In a vertical lift axis, a shaft coupling turns at 500 rpm inside a milled block. Fitters tighten it through a window in the block's front, which this cover closes. Heights count from the plate that the block stands on; the plate runs on 19 mm in front of the block.

- Yearly need: 200.
- Window: 50 mm wide and 42 mm high, open down to the plate.
- Block's front: flat, 104 mm wide up to height 23, narrowing to 75 mm at height 48.
- Threads: two M3, 6 mm deep, 30 mm either side of the middle at height 23.
- The coupling passes 3 mm behind the block's front. A finger pushing with 50 N must not press the cover onto it.
- No gap wider than 2 mm may stay open.
- Clean air, 15 to 40 °C, wafers close by: nothing may rust or flake.

A flat plate is enough here, so it is laser cut from 1.5 mm 5052-H32 sheet and needs no bends. The alloy does not rust, and it is anodised rather than painted.

1.5 mm is stiff enough for the finger push. Taken as a strip across the 50 mm window, the cover gives 50 × 50³ / (48 × 70 000 × 12.4) = 0.15 mm, against 3 mm to the coupling.

It measures 70 x 44 mm. That laps the window by 10 mm at each side, which puts the two 3.4 mm screw holes in the middle of the laps, and by 3 mm at the top. The lower edge stays 1 mm above the plate: if it touched, the cover could not settle onto its screws, and 1 mm is within the gap allowed. The corners are rounded to 3 mm.

The model, in CadQuery:

```python
"""Riser cover."""

import cadquery as cq


def both(*points):
    """Each point and its mirror image in x."""
    return [(side * x, *rest) for x, *rest in points for side in (-1, 1)]


CLEARANCE = {3: 3.4, 4: 4.5, 5: 5.5}
LID_W, LID_H, LID_T, LID_R, LID_SCREWS = 70, 44, 1.5, 3, both((30, 23))

screw_holes = (
    cq.Workplane("XZ")
    .pushPoints(LID_SCREWS)
    .circle(CLEARANCE[3] / 2)
    .extrude(-LID_T)
)

result = (
    cq.Workplane("XZ")
    .center(0, LID_SCREWS[0][1])
    .rect(LID_W, LID_H)
    .extrude(-LID_T)
    .edges("|Y")
    .fillet(LID_R)
    .cut(screw_holes)
)
```
